Six of these join the hub ring of an 800 mm field wheel to its rim. From the wheel's axis, the 10 mm thick ring offers each one a radial slot that starts at 120 mm and is flanked by fingers out to 165 mm; the slot's width can suit the part. The rim is a hoop of 25 mm square tube whose inner face lies at 352.5 mm. The tyre meets the ground at 400 mm, where it brings up to 4.8 kN upward or 1.5 kN sideways. Crop brushes past and mud packs in. A year's machines take 4,800.

At 4,800 a year the piece should need one operation, so it is S355 round tube, sawn square to 232.3 mm. Along the rim's curved inner face a square end of 25 mm leaves a gap of only 0.2 mm in the middle. It opens further only at the rim tube's rounded corners, and the weld fills both without coping.

Side load decides the section. Past the fingers the lever to the ground is 400 − 165 = 235 mm. If one spoke took the whole 1.5 kN, it would see 1,500 × 235 / 1,206 mm³ = 292 MPa in 25 × 4 tube, below the 355 MPa yield; in practice the rim passes part of it to the neighbours. Upright load is mild: 4,800 / 264 mm² = 18 MPa.

The 25 mm diameter matches the rim's width. The tube straddles the 10 mm ring and can be welded along both fingers on both faces.

The part in OpenSCAD (millimetres):

```openscad
// Spoke. Z runs outward along it from its inner end, which lies 120 mm from the wheel's axis.

$fn = 96;

RIM = [25, 25, 2.5];
RIM_R = 365;
SPOKE = [25, 4];
SPOKE_ROOT = 120;

SPOKE_L = sqrt(pow(RIM_R - RIM[0] / 2, 2) - pow(SPOKE[0] / 2, 2)) - SPOKE_ROOT;

// A stock tube's section: (diameter, wall).
module section(size) {
    difference() {
        circle(d = size[0]);
        circle(d = size[0] - 2 * size[1]);
    }
}

module spoke() {
    linear_extrude(height = SPOKE_L)
        section(SPOKE);
}

spoke();
```
